To set a robot's forearm roll to zero, a fitter needs a fixed pointer on the elbow that shows where a dot on the turning neck should stand. Distances along the roll axis are from the elbow joint. A flat pad, 94 mm above the axis and about 60 mm wide, ends at 172 mm and has two M4 threads on its centreline, at 150 and 163 mm. The 3 mm dot is at 217 mm, on a neck of 75 mm radius. A lug on the neck reaches 92.4 mm radius, and must clear the pointer even if the forearm turns past its range. It is only looked at, never loaded, but sits among spatter and dust; 300 a year.

The dot lies 45 mm beyond the pad, so the pointer has to overhang. Since the lug stays 1.6 mm below the level of the pad, a flat piece can simply lie on it and reach out. No bend is needed.

It is an arrow 18 mm wide, starting at 143 mm. Its sides run parallel to 206 mm and then close to a point. The point is rounded to 2 mm, so no sharp tip is left, and ends about 1 mm short of the dot's middle, where the eye can judge the two together from straight over the arrow's centreline. The point is 19 mm above the dot, so from 10° to one side the dot seems 3.4 mm off, or 2.6° of roll.

Aluminium 6.35 mm thick stays straight over the overhang if somebody knocks it. It doesn't rust, and stands out against a painted housing.

It is laser-cut. Two 4.5 mm holes take the M4 screws; two screws, unlike one, stop it from swivelling once they are tight. Until then, the play of 0.25 mm round each, only 13 mm apart, lets the point swing 2.3 mm to either side, or 1.7° of roll. So the forearm is first brought to zero by measurement, and the point is set over the dot before the screws are tightened.

The part in CadQuery (millimetres):

```python
"""Zero mark."""

import cadquery as cq

CLEAR = {3: 3.4, 4: 4.5, 5: 5.5, 6: 6.6, 8: 9, 10: 11, 12: 13.5, 14: 15.5, 16: 18}
T6 = 6.35

MARK_SCREWS = [(150, 0), (163, 0)]
MARK_TIP = 217
corners = [(143, -9), (206, -9), (MARK_TIP, 0), (206, 9), (143, 9)]
thickness = T6

plate = (
    cq.Workplane("XY")
    .polyline(corners)
    .close()
    .extrude(thickness)
    .edges("|Z")
    .edges("not >X")
    .fillet(3)
    .edges("|Z")
    .edges(">X")
    .fillet(2)
)

# screw holes
plate = (
    plate.faces(">Z")
    .workplane(origin=(0, 0, 0))
    .pushPoints(MARK_SCREWS)
    .hole(CLEAR[4])
)

result = plate
```
